This link swings a robot's left elbow round a driven shoulder, from 24° above to 69° below the horizontal, with up to 70.6 N m. Measured from the shoulder axis and the link's middle plane, the driving hub is 45.9 mm across and ends 12 mm to the front, with four M5 threads on a 22 mm circle and two 5 mm dowels 18 mm each way along the link, 6 mm proud; the elbow axis lies 160 mm out, where two bearings 24 mm across, with 26.5 mm flanges, need seats 25 mm apart under 28 mm caps, inside a fork with a 31.06 mm slot whose root passes 17.5 mm from that axis; the fork swings under the link, 34° to 142° from the line back to the shoulder. A 19 mm post stands 50 mm above the shoulder, a 5 mm gauge pin must pass at 47 mm radius, 27° above the link's line, a push tilts the elbow with 20.5 N m, splashes occur, and 100 are needed yearly.

The fork's slot limits the thickness, so the arm is 30 mm thick and clears each ear by 0.5 mm. Round the elbow it drops to 25 mm, which makes room for bearing flanges and caps. The boss is 28 mm across and clears the fork's root by 3.5 mm.

Pockets from both faces leave a 3 mm web between full-depth edges, and windows take out about half of that web to save swinging mass. Pocket corners of 3.5 mm radius or more suit a stout cutter.

The hub recess is 46 mm with 0.1 mm of play, so it doesn't centre. The inner dowel's round hole does that, and a radial slot takes the outer dowel, so no two close fits fight. Both bearings share one bore of 23.99 mm, reamed through, which keeps them in line.

I mill it from 7075 flat bar in two set-ups, then tumble and anodise it, with the bearing bore, the gauge pin's hole, the dowel hole and the slot masked, as the coat would close them by about 0.01 mm.

CAD program (FreeCAD, mm):

```python
"""Left upper arm."""

import math
import FreeCAD as App
import Part
from FreeCAD import Vector

ARM_LENGTH = 160
SLIP = 0.02  # by which the dowel slot is wider than its dowel
PRESS = 0.01  # of the pivot bearings' outer rings in their light-alloy seats: M7
LEAD_IN = 0.5
EDGE = 0.3
CLEARANCE_HOLE = {2: 2.4, 3: 3.4, 4: 4.5, 5: 5.5, 6: 6.6, 8: 9}
DRILL_POINT = 140
ZERO_CIRCLE = 94
DOWEL_D = 5
DOWEL_SEAT = 7
HUB_D, HUB_CHAMFER, HUB_CIRCLE, HUB_THREAD, HUB_BORE = 50, 2, 22, 5, 10
ARM_THICK, HUB_RAISE, WEB_THICK, BOSS_THICK, HUB_RECESS = 30, 3, 3, 25, 3
BOSS_D = 28
ARM_OUTLINE = [(0, 0, HUB_D / 2), (142.5, -7.7, -5), (ARM_LENGTH, 0, BOSS_D / 2), (138, -2, 36), (12, 23.7, 3), (4.5, 29.8, -5)]
ARM_POCKETS = [[(35.7, -4.4, 5), (75.4, 0, 5), (73.8, 15.6, 5), (33.7, 11.8, 5)],
               [(93.3, 1.8, 5), (137, 5.3, 3.5), (165, -5, -25.3), (149.3, 20.3, 4), (138, 5, 22.6), (91.5, 17.8, 5)]]
ARM_WINDOWS = [[(37.8, -1.6, 2.5), (72.8, 2.2, 2.5), (71.7, 12.9, 2.5), (36.7, 9.5, 2.5)],
               [(95.8, 4.3, 2.5), (137.8, 9, 2.5), (165, -5, -27.8), (146, 19.5, 2.5), (140, 12, 11), (94.8, 15.7, 2.5)]]
ARM_RECESS = [(184, -14, 8), (184, 26, 8), (162, 20.5, -5.4), (ARM_LENGTH, 0, BOSS_D / 2 + 1), (141.9, -0.2, -3), (137, -14, 8)]
ARM_ZERO_ANGLE, ARM_ZERO_D = 27, 5  # a stepped gauge pin through arm and base sets the encoder's zero
HUB_FLANGE_D = 46
HUB_DOWEL_CIRCLE = 36
DOWEL_SLOT, DOWEL_SLOT_TRAVEL = DOWEL_D + SLIP, 0.4  # one dowel's round hole centres the arm, and the other dowel clocks it in this radial slot
ARM_BEARING = (12, 24, 6, 26.5, 1.5)
SEAT_EDGE = 0.2
HUB_REAR, HUB_SEAT = -ARM_THICK / 2 - HUB_RAISE, ARM_THICK / 2 - HUB_RECESS


def polar(radius, angle):
    return Vector(radius * math.cos(math.radians(angle)), radius * math.sin(math.radians(angle)), 0)


def ring_of(diameter, count, first=0):
    return [polar(diameter / 2, first + 360 * k / count) for k in range(count)]


def round_circles(circles):
    """The face inside a band that runs anticlockwise round circles (x, y, radius); it passes a negative radius on the hollow side."""
    runs = []
    for (x0, y0, r0), (x1, y1, r1) in zip(circles, circles[1:] + circles[:1]):
        heading = math.degrees(math.atan2(y1 - y0, x1 - x0) - math.asin((r1 - r0) / math.hypot(x1 - x0, y1 - y0)))
        runs.append((Vector(x0, y0, 0) + polar(r0, heading - 90), Vector(x1, y1, 0) + polar(r1, heading - 90), heading))
    edges = []
    for (start, end, heading), following, (x, y, r) in zip(runs, runs[1:] + runs[:1], circles[1:] + circles[:1]):
        edges.append(Part.LineSegment(start, end).toShape())
        if r:
            turn = (following[2] - heading) % math.copysign(360, r)
            middle = Vector(x, y, 0) + polar(r, heading + turn / 2 - 90)
            edges.append(Part.Arc(end, middle, following[0]).toShape())
    return Part.Face(Part.Wire(edges))


def half_section(points):
    """A face to revolve, from (radius, height) corners."""
    return Part.Face(Part.makePolygon([Vector(a, 0, b) for a, b in points + points[:1]]))


def point_length(diameter):
    return diameter / 2 / math.tan(math.radians(DRILL_POINT / 2))


def through_hole(diameter, depth, mouth=EDGE, far=0):
    """A hole down from z = 0, chamfered at its mouth and its far end."""
    r = diameter / 2
    ends = [(r, far - depth), (r + far, -depth)] if far else [(r, -depth)]
    corners = [(0, 0), (r + mouth, 0), (r, -mouth), *ends, (0, -depth)]
    return half_section(corners).revolve(Vector(0, 0, 0), Vector(0, 0, 1), 360)


def blind_hole(diameter, depth, drill, drilled, mouth=EDGE):
    """A tapped or reamed hole down from z = 0, with the drilled hole and its point under it."""
    r = diameter / 2
    rim = [(r + mouth, 0), (r, -mouth)] if mouth else [(r, 0)]
    corners = [(0, 0), *rim, (r, -depth), (drill / 2, -depth), (drill / 2, -drilled), (0, -drilled - point_length(drill))]
    return half_section(corners).revolve(Vector(0, 0, 0), Vector(0, 0, 1), 360)


def dowel_hole(diameter, depth, mouth=EDGE):
    return blind_hole(diameter, depth, diameter - 0.2, depth + 1, mouth)


def bearing_seat(bearing, length):
    """One bore for the two bearings of a link. Its middle is the origin."""
    return through_hole(bearing[1] - PRESS, length, SEAT_EDGE, SEAT_EDGE).translated(Vector(0, 0, length / 2))


def cut(shape, feature, *places):
    for place in places:
        shape = shape.cut(feature.translated(place))
    return shape


HUB_HOLES, HUB_DOWELS, ARM_ZERO_HOLE = ring_of(HUB_CIRCLE, 4), ring_of(HUB_DOWEL_CIRCLE, 2), polar(ZERO_CIRCLE / 2, ARM_ZERO_ANGLE)


def slot_ends(at):
    return [at + Vector(at).normalize() * (way * DOWEL_SLOT_TRAVEL / 2) for way in (-1, 1)]


def slot_outline(at, width=DOWEL_SLOT):
    return round_circles([(end.x, end.y, width / 2) for end in slot_ends(at)])


def dowel_slot(shape, at, level, depth):
    """A slot along the radius, down from that level, with a chamfered mouth."""
    slot = slot_outline(at).translated(Vector(0, 0, level)).extrude(Vector(0, 0, -depth))
    top = slot_outline(at, DOWEL_SLOT + 2 * EDGE).translated(Vector(0, 0, level))
    bottom = slot_outline(at).translated(Vector(0, 0, level - EDGE))
    mouth = Part.makeLoft([top.OuterWire, bottom.OuterWire], True, True)
    return shape.cut(slot).cut(mouth)


def make_right_upper_arm():
    """Origin on the shoulder axis in the middle plane; the hub flange sits in the recess at +z."""
    arm = round_circles(ARM_OUTLINE).translated(Vector(0, 0, -ARM_THICK / 2)).extrude(Vector(0, 0, ARM_THICK))
    hub = Part.makeCylinder(HUB_D / 2, HUB_RAISE, Vector(0, 0, HUB_REAR))
    hub = hub.makeChamfer(HUB_CHAMFER, [e for e in hub.Edges if abs(e.CenterOfMass.z - HUB_REAR) < 1e-6])
    arm = arm.fuse(hub).removeSplitter()
    for way in (-1, 1):
        outward = Vector(0, 0, way * ARM_THICK)
        for pocket in ARM_POCKETS:
            arm = arm.cut(round_circles(pocket).translated(Vector(0, 0, way * WEB_THICK / 2)).extrude(outward))
        arm = arm.cut(round_circles(ARM_RECESS).translated(Vector(0, 0, way * BOSS_THICK / 2)).extrude(outward))
    for window in ARM_WINDOWS:
        arm = arm.cut(round_circles(window).translated(Vector(0, 0, -ARM_THICK)).extrude(Vector(0, 0, 2 * ARM_THICK)))
    arm = cut(arm, through_hole(HUB_FLANGE_D, HUB_RECESS, LEAD_IN), Vector(0, 0, ARM_THICK / 2))
    seat = Vector(0, 0, HUB_SEAT)
    arm = cut(arm, through_hole(HUB_BORE, HUB_SEAT - HUB_REAR, EDGE, EDGE), seat)
    arm = cut(arm, through_hole(CLEARANCE_HOLE[HUB_THREAD], HUB_SEAT - HUB_REAR, EDGE, EDGE), *[at + seat for at in HUB_HOLES])
    arm = cut(arm, dowel_hole(DOWEL_D, DOWEL_SEAT), HUB_DOWELS[1] + seat)
    arm = dowel_slot(arm, HUB_DOWELS[0], HUB_SEAT, DOWEL_SEAT)
    arm = cut(arm, through_hole(ARM_ZERO_D, ARM_THICK, EDGE, EDGE), ARM_ZERO_HOLE + Vector(0, 0, ARM_THICK / 2))
    arm = cut(arm, bearing_seat(ARM_BEARING, BOSS_THICK), Vector(ARM_LENGTH, 0, 0))
    return arm.removeSplitter()


def make_left_upper_arm():
    return make_right_upper_arm().mirror(Vector(0, 0, 0), Vector(1, 0, 0))


result = make_left_upper_arm()
Part.show(result)
```
